Four 1.4 mm wires leave a small servo through a notch in its metal end wall, where they must not chafe and where dust and splashes must stay out, at −10 to 50 °C. From the notch's centre on the wall's outer face, the opening is 6.1 mm wide, 4.0 high and 1.6 deep, and it is split 0.9 mm below the centre, so the housing closes over the part from above and below. The wires pass straight through at (−1.6, 0.2), (−0.45, −0.55), (0.45, 0.55) and (1.6, −0.2) mm across and up, then part into two pairs that get bent and tugged in use; 3,000 a year.

The split housing can do the sealing. The neck is 6.4×4.3 mm in an opening of 6.1×4.0, so closing the case squeezes it by 0.3 mm onto the wall and the wires together.

Nitrile rubber is soft enough for this and stands grease. The bore follows the wires: four 1.3 mm circles, each 0.1 tight, joined by 0.5 mm slits so that a single core can form them. One large round hole would leave gaps between the wires.

An outer flange of 7.5×5.3 mm covers the notch's edge. An inner one, 0.8 thick and also 5.3 high, catches the wall above and below the opening when the lead is tugged, but is only 6.1 wide. A 3 mm nose with a slight taper carries the bend away from the metal. Its end opens into a 4.6×2.5 mm mouth, 1 mm deep, where the pairs part; this leaves 0.8 mm of rubber above and below, which the mould can fill.

The part in CadQuery (millimetres):

```python
"""Grommet. Origin on the outer face of the case wall; the nose points to -y."""

import math

import cadquery as cq

CASE_L = 40
ROOM_L = 36.8
FLANGE = (7.5, 5.3)
FLANGE_T = 1
NOSE, NOSE_L, NOSE_TAPER = (6.4, 4.3), 3, 0.2
MOUTH, MOUTH_DEPTH = (4.6, 2.5), 1  # leaves the lip the 0.8 that a mould fills
INNER_FLANGE_T = 0.8
WIRE_D = 1.4
WIRE_PLACES = [(-1.6, 0.2), (-0.45, -0.55), (0.45, 0.55), (1.6, -0.2)]  # in the grommet: black, red, orange, brown
WIRE_GRIP, WIRE_SLIT = 0.1, 0.5  # the grommet's bore follows the four wires, and is this much tight on each
GROMMET_SQUEEZE = 0.3  # the closed case presses the grommet onto the wires, which relieves them
CABLE_GAP = (NOSE[0] - GROMMET_SQUEEZE, NOSE[1] - GROMMET_SQUEEZE)


def wire_bore_outline():
    outline = cq.Sketch().push(WIRE_PLACES).circle((WIRE_D - WIRE_GRIP) / 2).reset()
    for (x0, y0), (x1, y1) in zip(WIRE_PLACES, WIRE_PLACES[1:]):
        length = math.hypot(x1 - x0, y1 - y0)
        angle = math.degrees(math.atan2(y1 - y0, x1 - x0))
        outline = outline.push([((x0 + x1) / 2, (y0 + y1) / 2)]).rect(length, WIRE_SLIT, angle).reset()
    return outline.clean()


wall = (CASE_L - ROOM_L) / 2
flange = (
    cq.Workplane("XZ")
    .rect(*FLANGE)
    .extrude(FLANGE_T)
    .edges("|Y")
    .fillet(0.4)
    .faces("<Y")
    .edges()
    .chamfer(0.15)
)
nose = (
    cq.Workplane("XZ")
    .workplane(offset=FLANGE_T)
    .slot2D(*NOSE)
    .workplane(offset=NOSE_L)
    .slot2D(NOSE[0] - NOSE_TAPER, NOSE[1] - NOSE_TAPER)
    .loft()
)
# The neck fills the notch in the wall, and the inner flange keeps it there
neck = cq.Workplane("XZ").rect(*NOSE).extrude(-wall)
inner_flange = (
    cq.Workplane("XZ")
    .workplane(offset=-wall)
    .rect(CABLE_GAP[0], FLANGE[1])
    .extrude(-INNER_FLANGE_T)
    .edges("|Y")
    .fillet(1)
)
wire_bore = cq.Workplane("XZ").placeSketch(wire_bore_outline()).extrude(FLANGE_T + NOSE_L, both=True)
mouth = cq.Workplane("XZ").workplane(offset=FLANGE_T + NOSE_L).slot2D(*MOUTH).extrude(-MOUTH_DEPTH)

grommet = flange.union(nose).union(neck).union(inner_flange).cut(wire_bore).cut(mouth)

result = grommet
```
